- Datum: the centre of a robot wrist's tilt axis, which runs along y; z up.
- The neck carries that axis on top of the forearm. The wrist link swings ±25° in it; its underside is round, radius 24.3, and 22 deep.
- One 4 x 11 x 4 ball bearing a side, from y = ±12.5 to ±16.5. The link's faces stand at y = ±9, in pockets 19 wide that reach 13.6 above the axis. A spacer 8 in diameter stands between each face and its bearing's inner ring, and an M4 screw from outside holds both to the link.
- Below, the forearm's plate is at z = -40, with holes for 2.9 mm screws at (±14, ±7) and a 20 x 18 window for a cord bundle.
- Two 3 mm cord casings come up at x = ±19.5 and end here, pushing with up to 92 N. Their 0.9 mm cords run on to the link at radius 23.6. Each ends there under a screw, 7° above level, whose 5.5 mm head stands out to radius 26.8 and swings with the link.
- The forearm's two shells end at z = -29.3, about 55 x 35 outside. Their screws, at z = -37, y = ±4.5, pull against x = ±25.
- Load on the bearings: a moment of 1.6 N m across them, and 50 N downward.
- 100 a year.

The neck has to hold two small bearings in line, guide a bundle through its middle and look like part of the arm. PA12 powder printing makes the cup and lobes in one piece. The bearing seats are reamed to 10.95 mm for a press fit, against a shoulder with a 9 mm bore.

The lobes are 7 mm thick, start 0.5 mm clear of the link's faces and taper upward to stay inside its pockets. With the bearings' centres 29 mm apart, 1.6 N m puts 55 N on each, the 50 N adds 25 and a tilt cord's 92 N another 46, which is light for them. The cup clears the link's round underside by 0.6 mm, and its rim falls away to both sides.

The floor is 6 mm thick. Each casing sits 4 mm deep in it, so 2 mm remains to take the push: 92 N over π x 3.3 x 2 = 21 mm² is 4.4 MPa in shear. Below the seam a spigot reaches down inside the shells, and their screws bite into it sideways.

The part in build123d (millimetres):

```python
"""Neck. The origin is 24 mm above the tilt axis, which lies at z = TILT; the axes point as in the brief."""

import math
from functools import cache
from build123d import *

TILT, NECK_SEAM = -24, -53
LINER_D = 2
WRIST_LINER_D = 3
LINER_PLAY = 0.3
LINER_SEAT = 5
STOP_FLOOR_T = 1.5
KNOT_D = 2.6
STOP_HOLE, SEAT_DEPTH = {LINER_D: 1.2, WRIST_LINER_D: 1.4}, {LINER_D: LINER_SEAT, WRIST_LINER_D: 4}
PILOT_22 = 1.7
CLEAR_29 = 3.2
BEARING_694, SEAT_GRIP = (4, 11, 4), 0.05
SHOULDER_D = 9
LINK_ROWS = [(TILT, 24.3, 11, 7.5), (-17, 25.3, 10.5, 6.5), (-9, 28.3, 9.5, 4.5), (0, 29, 8.5, 4)]
TILT_R = 23.6
LOBE_R, LOBE_TIP, LOBE_Y = 8.5, 13, (9.5, 16.5)
NECK_TOP = (10, 26.4, 16.5, 0)
NECK_FOOT = (12.5, 27.3, 17.4, 0)
NECK_RIM = [(8.5, -25), (22, -32), (30, -33)]
NECK_FLOOR, NECK_SCREW, NECK_OPENING, TILT_STOP_X = (-64, -58), (14, 7), (20, 18), 19.5
SHELL_SCREWS, SHELL_SCREW_Y = [(-61, 25), (-114, 39), (-160, 39)], 4.5  # z, and x of the face that they pull on
CUT = Mode.SUBTRACT
X, Y, Z = Vector(1, 0, 0), Vector(0, 1, 0), Vector(0, 0, 1)


def polar(r, degrees):
    return r * math.cos(math.radians(degrees)), r * math.sin(math.radians(degrees))


def rod(a, b, d):
    """A cylinder from a to b: a boss when added, a hole when cut."""
    a, b = Vector(a), Vector(b)
    return Solid.make_cylinder(d / 2, (b - a).length, Plane(a, z_dir=b - a))


def block(xs, ys, zs):
    """A box between two values of each of x, y and z."""
    low, high = Vector(min(xs), min(ys), min(zs)), Vector(max(xs), max(ys), max(zs))
    return Solid.make_box(*(high - low), Plane(low))


def lead_in(at, way, d, size=0.4):
    """The chamfer at the mouth of a bore that opens that way."""
    return Solid.make_cone(d / 2 - 0.2, d / 2 + size, size + 0.2, Plane(Vector(at) - Vector(way) * (size + 0.2), z_dir=way))


def rounded_outline(z, x0, x1, front, back, left_r, right_r, back_r):
    """Four sides and four round corners. front is one y, or three from left to right for a hollow side."""
    left, hollow, right = front if isinstance(front, tuple) else (front, None, front)
    corners = [(x0 + left_r, left + left_r, left_r, 180), (x1 - right_r, right + right_r, right_r, 270), (x1 - back_r, back - back_r, back_r, 0), (x0 + back_r, back - back_r, back_r, 90)]
    arcs = [[Vector(x, y, z) + Vector(polar(r, start + turn)) for turn in (0, 45, 90)] for x, y, r, start in corners]
    edges = []
    for k, arc in enumerate(arcs):
        a, b = arc[2], arcs[(k + 1) % 4][0]
        side = Edge.make_spline([a, Vector((a.X + b.X) / 2, hollow, z), b], [X, X]) if k == 0 and hollow is not None else Edge.make_line(a, b)
        edges += [Edge.make_three_point_arc(*arc), side]
    return Wire(edges)


def bored(a, b, d, before=3, after=3):
    """A straight bore that runs on past its two ends."""
    way = (Vector(b) - Vector(a)).normalized()
    return rod(Vector(a) - way * before, Vector(b) + way * after, d)


def liner_stop(seat, out, liner=LINER_D):
    """The liner's blind seat with its lead-in, and the cord's hole beyond it."""
    seat, out, deep = Vector(seat), Vector(out), SEAT_DEPTH[liner]
    way = (out - seat).normalized()
    floor = seat + way * (deep + STOP_FLOOR_T)
    cutters = [rod(seat - way * 2, seat + way * deep, liner + LINER_PLAY), lead_in(seat, -way, liner + LINER_PLAY, 0.3), rod(seat, floor + way * 1.5, STOP_HOLE[liner])]
    return cutters + ([rod(floor, out + way * 1.5, KNOT_D)] if (out - floor).dot(way) > 3 else [bored(floor, out + way, STOP_HOLE[liner], 0, 0.5)])


def bearing_seat(at, way, through):
    """A seat for a 694 bearing in a face that looks that way, with a shoulder for its outer ring."""
    at, way = Vector(at), Vector(way)
    return [rod(at, at - way * BEARING_694[2], BEARING_694[1] - SEAT_GRIP), rod(at, at - way * through, SHOULDER_D), lead_in(at, way, BEARING_694[1], 0.3)]


TILT_AXIS = Axis((0, 0, TILT), Y)


def link_section(z, w, d, r):
    return rounded_outline(z, -w, w, -d, d, r, r, r)


def link_bowl(grown):
    """The link's lower half, round about the tilt axis."""
    z, w, d, r = LINK_ROWS[0]
    half = Face(link_section(z, w + grown, d + grown, r + grown)) & block((0, 50), (-50, 50), (z - 1, z + 1))
    return Solid.revolve(half.faces()[0], 180, TILT_AXIS)


def arm_section(z, flat, width, depth, full):
    """Flat in front and behind, convex at the sides; nearly an ellipse when full is 0, nearly square at 1."""
    a, b, c = 0.63 + 0.2 * full, 0.13 - 0.085 * full, 0.48 + 0.17 * full
    quarter = [(flat, depth), (flat + a * (width - flat), depth * (1 - b)), (width, c * depth), (width, 0)]
    edges = []
    for s in (1, -1):
        edges += [Edge.make_line((-s * flat, -s * depth, z), (s * flat, -s * depth, z))]
        edges += [Edge.make_bezier(*[(s * x, -s * y, z) for x, y in quarter]), Edge.make_bezier(*[(s * x, s * y, z) for x, y in reversed(quarter)])]
    return Wire(edges)


@cache
def make_neck():
    floor, deck = NECK_FLOOR
    with BuildPart() as neck:
        add(Solid.make_loft([arm_section(NECK_SEAM, *NECK_FOOT), arm_section(NECK_RIM[0][1], *NECK_TOP)], ruled=True))
        with BuildSketch(Plane.XZ):  # the rim falls away to both sides
            Polygon(*[(-x, z) for x, z in reversed(NECK_RIM)], *NECK_RIM, (30, 0), (-30, 0), align=None)
        extrude(amount=30, both=True, mode=CUT)
        add(Solid.extrude(Face(arm_section(floor, 11, SHELL_SCREWS[0][1], 14.8, 0.1)), Z * (NECK_SEAM - floor)))  # the spigot
        add(link_bowl(0.6), mode=CUT)
        add(Solid.extrude(Face(link_section(deck, 22, 11.5, 8)), Z * (TILT - deck)), mode=CUT)
        add(block((-30, 30), (-3.4, 3.4), (-37, 0)), mode=CUT)  # room for the tilt cords' screws
        add(block((-TILT_R, TILT_R), (-1.2, 1.2), (NECK_SEAM + 3, 0)), mode=CUT)  # and for the cords
        for side in (-1, 1):
            with BuildSketch(Plane.XZ.offset(-side * sum(LOBE_Y) / 2)):
                with BuildLine():
                    ThreePointArc((-LOBE_R, TILT), (0, TILT - LOBE_R), (LOBE_R, TILT))
                    TangentArc((LOBE_R, TILT), (0, TILT + LOBE_TIP), tangent=(0, 1))
                    TangentArc((-LOBE_R, TILT), (0, TILT + LOBE_TIP), tangent=(0, 1))
                make_face()
                fillet(vertices().sort_by(Axis.Y)[-1], 3)
            extrude(amount=(LOBE_Y[1] - LOBE_Y[0]) / 2, both=True)
            add(rod((0, side * LOBE_Y[1], TILT), (0, side * 20, TILT), 14), mode=CUT)
            for cutter in bearing_seat((0, side * LOBE_Y[1], TILT), Y * side, LOBE_Y[1] - LOBE_Y[0]):
                add(cutter, mode=CUT)
            add(liner_stop((side * TILT_STOP_X, 0, floor), (side * TILT_STOP_X, 0, deck), WRIST_LINER_D), mode=CUT)
            z, x = SHELL_SCREWS[0]
            add([rod((side * (x + 1), y, z), (side * (x - 6.5), y, z), PILOT_22) for y in (-SHELL_SCREW_Y, SHELL_SCREW_Y)], mode=CUT)
        with BuildSketch(Plane.XY.offset(floor)):
            RectangleRounded(*NECK_OPENING, 5)
            with GridLocations(2 * NECK_SCREW[0], 2 * NECK_SCREW[1], 2, 2):
                Circle(CLEAR_29 / 2)
        extrude(amount=deck - floor, mode=CUT)
    return neck.part


result = make_neck()
```
